The top of a wall cabinet for an 800 A switch fits between side walls 596.2 mm apart inside, reaches a back wall whose inner face lies 378.1 mm behind the front plane, and completes the door frame: its lower edge there lies 19 mm below the top, and a lip stands 14 mm forward to press into the door's foam. The side walls' front flanges, 1.9 mm thick, reach inward to 279.8 mm from the centreline; their lips, between 276 and 277.9 mm, end 15.2 mm below the top, and the walls' bends have an inner radius of 1.9 mm. It must keep out dust and splashes (IP54) at up to 40 °C, weigh at most 4 kg, and hold the walls apart when the 110 kg panel hangs on sling legs at 45°, which pull each wall inward with 110 x 9.81 / 2 = 540 N; 500 are needed a year.

Closing the top, finishing the door frame and staying under 4 kg are all done by one sheet of DC01 steel, cut by laser and folded twice. Panel, flange and lip are then one piece, with no seam along the door's foam. At 1.9 mm it weighs 0.24 m² x 1.9 x 7.85 = 3.6 kg; at 3.04 mm it would weigh 5.7 kg.

The panel is 596.2 mm wide, so it lies between the walls as a strut against the sling's pull. Its corners are rounded to 1.9 mm to enter the walls' bends. The flange is 559.6 mm wide and fills the gap between the side flanges. The lip is 552 mm long and ends at the side lips, for which the flange's lower corners are cut away. Beside the first bend, notches 1.9 mm wide free the flange from the wider panel. Behind the side flanges each notch leaves a hole of 1.9 x 3.8 mm through the top, where water would drip in: the weld must fill both, as powder does not bridge them. At each end of the lip, where its bend meets that of the side lip, a quarter-round hole of 1.9 mm radius is left as well. It lies outside the door's foam, and water on the lip can run into it: the weld must fill these two also. There is no other opening. The top is welded in with a seam all round and then powder coated, which also covers the seams.

The model, in CadQuery:

```python
"""Roof."""

import cadquery as cq

GA14 = 1.9
WIDTH = 600
DEPTH = 380
FRAME, SILL, LIP = 24, 19, 14
BODY_T = GA14
WALL_X, BACK_Y, OPENING_X = WIDTH / 2 - BODY_T, DEPTH - BODY_T, WIDTH / 2 - FRAME


def end_panel():
    """A sheet that fits between the walls, with its share of the flange and lip.
    It is drawn upside down: z = 0 is the top face and z runs down into the cabinet; y = 0 is the front plane."""
    flange, lip = OPENING_X + 2 * BODY_T, SILL - BODY_T
    inner, outer = BODY_T, 2 * BODY_T

    sheet = (
        cq.Workplane("YZ", origin=(-flange, 0, 0))
        .moveTo(BACK_Y, 0)
        .lineTo(outer, 0)
        .tangentArcPoint((-outer, outer))
        .lineTo(0, lip - inner)
        .tangentArcPoint((-inner, inner))
        .lineTo(-LIP, lip)
        .lineTo(-LIP, SILL)
        .lineTo(-inner, SILL)
        .tangentArcPoint((outer, -outer))
        .lineTo(BODY_T, outer)
        .tangentArcPoint((inner, -inner))
        .lineTo(BACK_Y, BODY_T)
        .close()
        .extrude(2 * flange)
    )

    notches = (
        cq.Workplane("XZ", origin=(0, -LIP, 0))
        .pushPoints([(side * (OPENING_X + BODY_T), lip) for side in (-1, 1)])
        .rect(2 * BODY_T, 2 * BODY_T)
        .extrude(-(LIP + BODY_T))
    )

    wing = (
        cq.Workplane("XY")
        .polyline([
            (flange, 3 * BODY_T),
            (flange + BODY_T, 3 * BODY_T),
            (flange + BODY_T, BODY_T),
            (WALL_X, BODY_T),
            (WALL_X, BACK_Y),
            (flange, BACK_Y),
        ])
        .close()
        .extrude(BODY_T)
        .edges("|Z and >X")
        .fillet(BODY_T)
    )

    return sheet.cut(notches).union(wing).union(wing.mirror("YZ"))


result = end_panel()
```
